A small battery motor turns all the display gears of a wall clock through this one gear.

- Motor shaft: 3 mm steel, flattened to 2.5 mm. The flat starts at the gear's back face, which rests on the step there, and runs 7 mm to the shaft's end. Output 0.8 N mm at 5 rpm.
- A push-on retaining ring, 8 mm across and about 1 mm high, goes on the shaft in front and must have shaft left to grip.
- It meshes with three spur gears, all module 1.6, 20°, 3 mm face, in line with its back face: 48 teeth at 54.4 mm, 34 teeth at 43.2 mm, 20 teeth at 32 mm. Their teeth are thinned by 0.15 mm; backlash 0.2 to 0.5 mm.
- A larger wheel passes 11 mm in front of the back face.
- Partly visible, so it should match silver gears. 20,000 a year.

All three centre distances give the same answer: 20 teeth, 32 mm pitch diameter. That is above the 17 or so at which a 20° tooth starts to undercut. It is an ABS moulding, painted silver; 0.8 N mm acts at the edge of the flat, a lever of about 1.1 mm, and presses with about 0.7 N.

The bore is a D, 3.15 mm round and 2.65 mm across the flat, so the gear slides on with 0.15 mm of play and turns with the shaft without a screw. The step behind and the ring in front locate it. The hub is 4.8 mm long, which leaves 2.2 mm of shaft for the ring, and tapers from 9 mm to about 8.5 mm across at its front, which gives the 8 mm ring a full face to bear on.

Teeth are thinned by 0.15 mm for 0.3 mm of backlash in each mesh. The web is 2.2 mm with four 5 mm holes.

The model, in CadQuery:

```python
"""Drive gear."""

from math import acos, cos, degrees, radians, sin, sqrt, tan
import cadquery as cq

DRAFT = 6
MODULE, PRESSURE, BACKLASH = 1.6, 20, 0.3
GEAR_T = 3
WEB_T = 2.2
GEAR_RIM = 2
HUB_D = 9
HUB_H = 4.8
SMALL = 20  # teeth
HOLES = 4, 8.8, 5  # count, radius, diameter
SHAFT_PLAY = 0.15
MOTOR_SHAFT = 3
MOTOR_FLAT = 2.5


def polar(r, angle):
    return r * cos(radians(angle)), r * sin(radians(angle))


def toothed_wheel(teeth):
    """An involute gear with a raised rim, a thinner web and a ring of holes."""
    pitch = MODULE * teeth / 2
    base, root, tip = pitch * cos(radians(PRESSURE)), pitch - 1.25 * MODULE, pitch + MODULE

    def involute(r):
        return degrees(tan(acos(base / r)) - acos(base / r))

    start = max(base, root)
    radii = [start + (tip - start) * f for f in (0, 0.2, 0.5, 1)]
    flank = [(r, 90 / teeth - degrees(BACKLASH / 4 / pitch) + involute(pitch) - involute(r)) for r in radii]
    if root < base:
        flank[0] = root, flank[0][1]
    count, circle, d = HOLES

    outline = cq.Workplane("XY").moveTo(*polar(flank[0][0], -flank[0][1]))
    for at in (360 * k / teeth for k in range(teeth)):
        rising = [polar(r, at - a) for r, a in flank]
        falling = [polar(r, at + a) for r, a in reversed(flank)]
        outline = (
            outline.spline(rising[1:], includeCurrent=True)
            .lineTo(*falling[0])
            .spline(falling[1:], includeCurrent=True)
            .lineTo(*polar(root, at + 360 / teeth - flank[0][1]))
        )
    wheel = outline.close().polarArray(circle, 0, 360, count).circle(d / 2).extrude(GEAR_T)
    recess = cq.Workplane("XY", origin=(0, 0, WEB_T)).circle(root - GEAR_RIM).extrude(GEAR_T)
    return wheel.cut(recess)


def hubbed_wheel(teeth):
    hub = cq.Workplane("XY", origin=(0, 0, WEB_T)).circle(HUB_D / 2).extrude(HUB_H - WEB_T, taper=DRAFT)
    return toothed_wheel(teeth).union(hub)


# D bore for the motor's 3 mm shaft; the end of the flat and a push-on ring hold the gear between them
bore_r = (MOTOR_SHAFT + SHAFT_PLAY) / 2
flat_y = MOTOR_FLAT - (MOTOR_SHAFT - SHAFT_PLAY) / 2
flat_x = sqrt(bore_r**2 - flat_y**2)
bore = (
    cq.Workplane("XY")
    .moveTo(-flat_x, flat_y)
    .threePointArc((0, -bore_r), (flat_x, flat_y))
    .close()
    .extrude(HUB_H)
)

result = hubbed_wheel(SMALL).cut(bore)
```
